We need the holder that carries a small pinion shaft, on two angular contact bearings of 12 × 28 × 8 mm, in the aluminium gearbox of a robot's forearm roll axis. From the gearbox's seat face, counted positive toward the pinion, there is a 36 mm bore 40 mm deep, with two M6 threads 26 mm to either side of its axis in a recess 68 mm across; the shaft's collar and the wheel's hub fix the bearings' outer faces at +34 and −5 mm, a spacer 16 mm across lies between the inner rings, and a spur wheel turns at −12 mm. The pinion pushes sideways with 1.9 kN at +43.5 mm. It runs in grease, and 1,500 are made a year.

The pinion overhangs its bearings, so the upper one takes 1.9 × 44.5 / 31 = 2.7 kN. Its seat must stay round and in line with the lower one, which calls for a steel sleeve with both seats ground.

The holder is turned from C45. Its body is 36 mm outside, a close fit in the gearbox, with 4 mm of wall round the 28 mm seats. Between them the bore narrows to 24 mm and leaves two shoulders, 23 mm apart, for the outer rings. The spacer between the inner rings is matched to that distance, which sets the preload. It has 4 mm of room all round.

The flange is 5 mm thick. With 6 mm screw heads on it, the stack ends at −11 mm and clears the turning wheel by 1 mm. Two screws are enough, since the bore carries the side load. The flange is 64 mm across, with two milled flats 40 mm apart.

The part in FreeCAD (millimetres):

```python
"""Cartridge holder."""

import FreeCAD as App
import Part
from FreeCAD import Vector

PLAY = 0.04
HOLDER_FLANGE = 5

# Two bearings in a holder whose flange seats on z = 0
bearing = (12, 28, 8)
d = 36
length = 34
flats = 40  # across the flange


def chamfered(profile):
    """The points of a turned profile, given as (diameter, z) or (diameter, z, chamfer)."""
    tips, found = [Vector(p[0] / 2, 0, p[1]) for p in profile], []
    for k, (tip, given) in enumerate(zip(tips, profile)):
        near = (tips[k - 1], tips[(k + 1) % len(tips)])
        found += [tip + (other - tip).normalize() * given[2] for other in near] if sum(given[2:]) else [tip]
    return found


def turned(profile):
    points = chamfered(profile)
    section = Part.Face(Part.makePolygon(points + [points[0]]))
    return section.revolve(Vector(0, 0, 0), Vector(0, 0, 1), 360)


_, seat_d, wide = bearing
holder = turned([
    (seat_d, -HOLDER_FLANGE, 0.3), (d + 28, -HOLDER_FLANGE), (d + 28, 0), (d - PLAY, 0),
    (d - PLAY, length, 0.5), (seat_d, length, 0.3),
    (seat_d, length - wide), (seat_d - 4, length - wide),
    (seat_d - 4, wide - HOLDER_FLANGE), (seat_d, wide - HOLDER_FLANGE),
])

holder_flats = [
    Part.makeBox(20, 80, HOLDER_FLANGE + 1, Vector(x, -40, -HOLDER_FLANGE - 0.5))
    for x in (flats / 2, -flats / 2 - 20)
]

holder_holes = [
    Part.makeCylinder(6.6 / 2, HOLDER_FLANGE + 2, Vector(0, y, -HOLDER_FLANGE - 1))
    for y in ((d + 16) / 2, -(d + 16) / 2)
]

result = holder.cut(holder_flats + holder_holes)
Part.show(result)
```
